- Job: one of three equal pieces that lie side by side on a concrete floor and form the ground of a flat laboratory mechanism, 1.8 m wide and 2.7 m long.
- On it stand magnetic bases with a footprint of 50 x 58 mm. They reach their full pull of 800 N only over 6 mm of magnetic metal. The pull must hold 121 N sideways per base.
- Ball casters with 16 mm balls roll on it in all directions.
- Adhesive tape, 50 mm wide, closes the seams.
- The floor may not be drilled. The hoist lifts 100 kg.
- The supplier's stock sheet measures 1,829 x 914 mm.
- Dry room. People kneel on it and handle it by its edges.
- Three a year.

The magnets ask for steel, and they set its thickness at 6 mm. A whole stock sheet of 1,829 x 914 mm then weighs 1.829 x 0.914 x 0.006 x 7,850 = 79 kg, which the hoist can lift. At 8 mm it would weigh 105 kg and couldn't be lifted. Three whole sheets cover the field, so there is no joint except the two long seams.

At a friction of 0.2 the 800 N pull holds 160 N sideways, against the 121 N asked, as long as the sheet is dry. I choose galvanised sheet, because bare steel would rust under hands and knees, and paint would add a gap under the magnets.

There are no holes, since nothing is bolted to it. The sheet keeps its stock size, and only its corners are rounded to 2 mm. Its edges are broken by 0.4 mm on both faces with a hand grinder, so that they don't cut hands and either face can lie up.

The part in CadQuery (millimetres):

```python
"""Floor sheet."""

import cadquery as cq

EDGE_BREAK = 0.4  # around both faces, with a hand grinder
SHEET_L = 1829
SHEET_W = 914
SHEET_T = 6  # takes a magnetic base's whole flux: each base grips with 800 N, 160 N sideways at a friction of 0.2
CORNER = 2

result = (
    cq.Workplane("XY")
    .box(SHEET_L, SHEET_W, SHEET_T, centered=(True, True, False))
    .edges("|Z")
    .fillet(CORNER)
    .faces("|Z")
    .edges()
    .chamfer(EDGE_BREAK)
)
```
